Three posts, 60 a year, hold a removable 4 mm end cover 33 mm away from a thin wall of stainless sheet, in a wet chain compartment of a pond-cleaning robot. If the machine runs a front corner into an obstacle, the cover passes on up to 1.9 kN sideways, about 630 N to each post, and the cover must come off for chain work with M8 screws from outside. The running chain comes as near as 12 mm to a post's axis.

I need a short column that can be welded at one end and screwed into at the other. Bright 316 bar of 18 mm does it: it welds to stainless sheet without a change of metal, and its 9 mm radius leaves 3 mm to the chain at the nearest point.

Faced to 33 mm, the three posts give the cover a flat seat. Taken as a cantilever, each sees 630 × 33 = 20.8 N m on a section of 550 mm³, or 38 MPa, so the thin wall will give before the post does.

The M8 thread goes right through. A 16 mm screw through the 4 mm cover has 12 mm of engagement, and a through thread is easier to tap than a blind one. Both ends have 0.5 mm chamfers.

CAD program (CadQuery, mm):

```python
"""Bay post."""

import cadquery as cq

EDGE = 0.5
POST_D = 18
BAY_W = 33

result = (
    cq.Workplane("XY")
    .circle(POST_D / 2)
    .extrude(BAY_W)
    .edges("%CIRCLE")
    .chamfer(EDGE)
    .faces(">Z")
    .workplane()
    .hole(8)
)
```
